Design the piece that spreads the pull of twelve M12 bolts over a soft layer. The bolts are evenly spaced on a 244 mm circle and pull 36 kN each. Under each head is a spring washer, 29 mm across. Below is a 3 mm laminate ring, 208.4 to 279.6 mm, with 16.5 mm holes, and we don't want more than 30 MPa on it.

It all sits in a groove of 208 to 280 mm in a hub that carries welding current. The bolts and everything that touches them must stay at least 3 mm from the groove's walls. Above the laminate there is 21 mm in all, and washer and head take 10 of it. 60 needed a year.

Washers alone would press only under the bolts and dent the laminate between a few hard spots. A steel ring carries the load outward from each bolt.

The air gap sets its width. At 216 to 272 mm it stands 4 mm from each groove wall. The 29 mm washers reach 0.5 mm past its edges and still have 3.5 mm. Less the laminate's holes, the ring bears on 18,900 mm²: 12 x 36,000 / 18,900 = 23 MPa on average.

Round each bolt it is more, and there the ring misses the 30 MPa allowed by about 8. Even if the pull fans out at 45° through the 8 mm, a 29 mm washer presses on a patch only 45 mm across. Within the ring's width and less the hole that is 960 mm², and 36,000 / 960 = 38 MPa. A thicker ring doesn't cure it: all 11 mm under the washers would still give 32. So I ask the laminate ring's designer for glass-epoxy of the same size, in a grade that its maker clears for a lasting 80 MPa, which is what the bare washers would put on it. The steel ring at best halves that. The pressure itself stays at 38 MPa, over the 30 of the brief, so the lead engineer has to decide whether the glass-epoxy may carry more than 30 before either ring is ordered.

I make it 8 mm thick, to carry the pull out toward the next bolt, about 63 mm away; with 10 mm of washer and head, 3 mm stays free above. The holes are 13.5 mm, normal clearance for M12. It is laser-cut from S235 plate, since it is flat and needs no fit, and zinc-plated against rust in a place nobody will look at.

CAD program (build123d, mm):

```python
"""Clamp ring. Spreads the pull of the hub's bolts over the laminate."""

import math
from dataclasses import dataclass
from build123d import *

CLEAR = {3: 3.4, 4: 4.5, 5: 5.5, 6: 6.6, 8: 9, 10: 11, 12: 13.5, 16: 17.5}  # ISO 273, medium
CASE_LIP = 5
HUB_GROOVE = (208, 280)
CLAMP_RING_T = 8
CLAMP_RING_GAP = 4
HUB_DOWEL_ANGLES = (0, 150)
HUB_DOWEL_D = 12
HUB_DOWEL_IN = 10
MODULE = 2
END_WASHER_T = 7
WHEEL_SCREWS = 6
WHEEL_SHOULDER = 6
PIPE_PROUD = 4
LONG_BOLT_ANGLE = 54  # between two of the reducer's bolts
HANDLE_ANGLES = (155, 205)


def ring(d, count, start=0, at=(0, 0)):
    """Points spaced evenly on a circle."""
    angles = [math.radians(start + 360 * k / count) for k in range(count)]
    return [(at[0] + d / 2 * math.cos(a), at[1] + d / 2 * math.sin(a)) for a in angles]


def spaced(d, angles):
    """Points on a circle at these angles."""
    return [ring(d, 1, angle)[0] for angle in angles]


@dataclass
class Drive:
    """A hollow RV reducer with an offset servo motor. Z is the axis, 0 the output face, and the motor lies toward +X."""
    name: str
    rv_ratio: float
    length: float
    carrier_d: float
    output_circle: float
    output_bolts: int
    output_m: int
    output_bolt_l: float
    case_d: float
    flange_d: float
    flange_front: float
    flange_back: float
    case_circle: float
    case_bolts: int
    case_m: int
    case_bolt_l: float
    long_bolt_l: float
    seat_t: float  # between its two finished faces
    sleeve_d: float
    wheel_teeth: int
    pinion_teeth: int
    wheel_w: float
    bearing: tuple  # bore, outside, width
    seal: tuple  # bore, outside, width
    motor_w: float
    motor_flange: float
    motor_lengths: tuple  # to the end of the stator, of the brake, of the encoder
    motor_circle: float
    motor_m: int
    motor_bolt_l: float
    pilot_d: float
    pilot_h: float
    shaft_d: float
    shaft_l: float
    key: tuple  # DIN 6885: width, height, length, depth in the shaft, depth in the hub
    motor_turn: float
    encoder_turn: float
    angled: bool  # a right-angle gearbox with the motor's flange and shaft stands in the motor's place
    lobe_step: float  # by which the motor's lobe stands back
    pipe_floor: float  # closes the pipe's far end, if it carries a rotary union
    inlet_angle: float
    outlet: tuple  # radius, angle
    dowel_d: float
    dowel_angles: tuple
    dowel_hole: float

    def __post_init__(self):
        self.offset = MODULE * (self.wheel_teeth + self.pinion_teeth) / 2
        self.gear_ratio = self.wheel_teeth / self.pinion_teeth
        self.seat_back = self.flange_back - self.seat_t
        self.land_d = self.case_circle - self.case_m - 2
        self.lip_d = self.land_d - 1
        self.pinion_top = -self.length - 3 - END_WASHER_T
        self.wheel_top = self.pinion_top - 2
        self.motor_face = self.pinion_top - 1 - self.shaft_l
        self.case_h = self.seat_back - self.motor_face
        self.room_depth = self.seat_back - self.wheel_top + self.wheel_w + WHEEL_SHOULDER
        self.pilot_depth = self.length + self.seat_back + 2
        self.room_d, self.race_d = self.case_d - 2, self.case_d - 20
        self.shoulder = self.pilot_h + 1
        self.pinion_l, self.pinion_w = self.shaft_l + 1 - self.shoulder, self.wheel_w + 4
        self.pinion_hub = MODULE * (self.pinion_teeth - 3)
        self.pinion_hole, self.pinion_room = MODULE * (self.pinion_teeth + 4), -self.length - self.seat_back
        self.pad_w = self.motor_w + 8
        self.motor_recess = math.ceil(self.pilot_h) + 1
        self.motor_cord = round(self.pilot_d) + 6
        self.motor_thread = self.motor_bolt_l - self.motor_flange + 3
        self.pipe_d = self.seal[0]
        self.pipe_bore, self.pipe_flange, self.pipe_l = self.pipe_d - 10, self.pipe_d + 32, PIPE_PROUD - self.motor_face
        self.wheel_bore, self.sleeve_flange = self.pipe_d + 6, self.sleeve_d + 36
        self.crank_r = (self.sleeve_d + self.carrier_d) / 4 - 10
        self.case_spots = ring(self.case_circle, self.case_bolts, 45)
        self.long_spots = spaced(self.case_circle, (LONG_BOLT_ANGLE, 180 - LONG_BOLT_ANGLE, 180 + LONG_BOLT_ANGLE, -LONG_BOLT_ANGLE))
        self.handle_spots = spaced(self.case_circle, HANDLE_ANGLES)
        self.case_dowel = ring(self.case_circle, 1, 135 + 180 / self.case_bolts)
        self.output_spots = ring(self.output_circle, self.output_bolts, 180 / self.output_bolts)
        self.output_dowels = spaced(self.output_circle, self.dowel_angles)
        self.pipe_spots = ring(self.pipe_d + 18, 4, 45)
        self.wheel_spots = ring(self.sleeve_d + 14, WHEEL_SCREWS)
        self.wheel_holes = ring((self.sleeve_flange + MODULE * self.wheel_teeth) / 2 - 8, WHEEL_SCREWS, 30)
        self.motor_spots = ring(self.motor_circle, 4, 45, (self.offset, 0))
        self.grease_inlet, self.grease_outlet = ring(self.room_d - 24, 1, self.inlet_angle), ring(2 * self.outlet[0], 1, self.outlet[1])
        self.case_outlet = 2 * self.outlet[0] > self.case_d
        self.outlet_z = self.flange_front if self.case_outlet else 0


TABLE = Drive(name="Table", rv_ratio=35, length=88, carrier_d=280, output_circle=244, output_bolts=12, output_m=12, output_bolt_l=50,
              case_d=336, flange_d=390, flange_front=-18, flange_back=-38, case_circle=363, case_bolts=20, case_m=10, case_bolt_l=45, long_bolt_l=100,
              seat_t=32, sleeve_d=88, wheel_teeth=139, pinion_teeth=22, wheel_w=18, bearing=(70, 90, 10), seal=(50, 72, 12),
              motor_w=130, motor_flange=12, motor_lengths=(198, 255, 288), motor_circle=145, motor_m=8, motor_bolt_l=25,
              pilot_d=110, pilot_h=6, shaft_d=22, shaft_l=55, key=(6, 6, 36, 3.5, 2.8), motor_turn=0, encoder_turn=180, angled=True,
              lobe_step=CASE_LIP, pipe_floor=14, inlet_angle=75, outlet=(181.5, 270), dowel_d=HUB_DOWEL_D, dowel_angles=HUB_DOWEL_ANGLES, dowel_hole=HUB_DOWEL_IN)


def holes(spots, d, z0, z1, face=Plane.XY):
    """Cuts round holes from z0 to z1 into the part in hand."""
    with Locations(*[face.location * Pos(x, y, (z0 + z1) / 2) for x, y in spots]):
        Cylinder(d / 2, abs(z1 - z0), mode=Mode.SUBTRACT)


def corners(profile):
    """The points (r, z) of a closed profile given as (diameter, z) or (diameter, z, chamfer)."""
    points, out = [Vector(p[0] / 2, p[1]) for p in profile], []
    for k, p in enumerate(points):
        neighbours = points[k - 1], points[(k + 1) % len(points)]
        out += [p + (q - p).normalized() * profile[k][2] for q in neighbours] if len(profile[k]) > 2 else [p]
    return [(p.X, p.Y) for p in out]


def section(profile):
    """The half section that is revolved about Z."""
    with BuildSketch(Plane.XZ) as half:
        Polygon(*corners(profile), align=None)
    return half.sketch


def tube_profile(bore, outside, z0, z1):
    return [(bore, z0), (outside, z0), (outside, z1), (bore, z1)]


gap = CLAMP_RING_GAP
t = CLAMP_RING_T
hole = CLEAR[TABLE.output_m]

with BuildPart() as flat:
    revolve(section(tube_profile(HUB_GROOVE[0] + 2 * gap, HUB_GROOVE[1] - 2 * gap, 0, t)), Axis.Z)
    holes(TABLE.output_spots, hole, 0, t)

result = flat.part
```
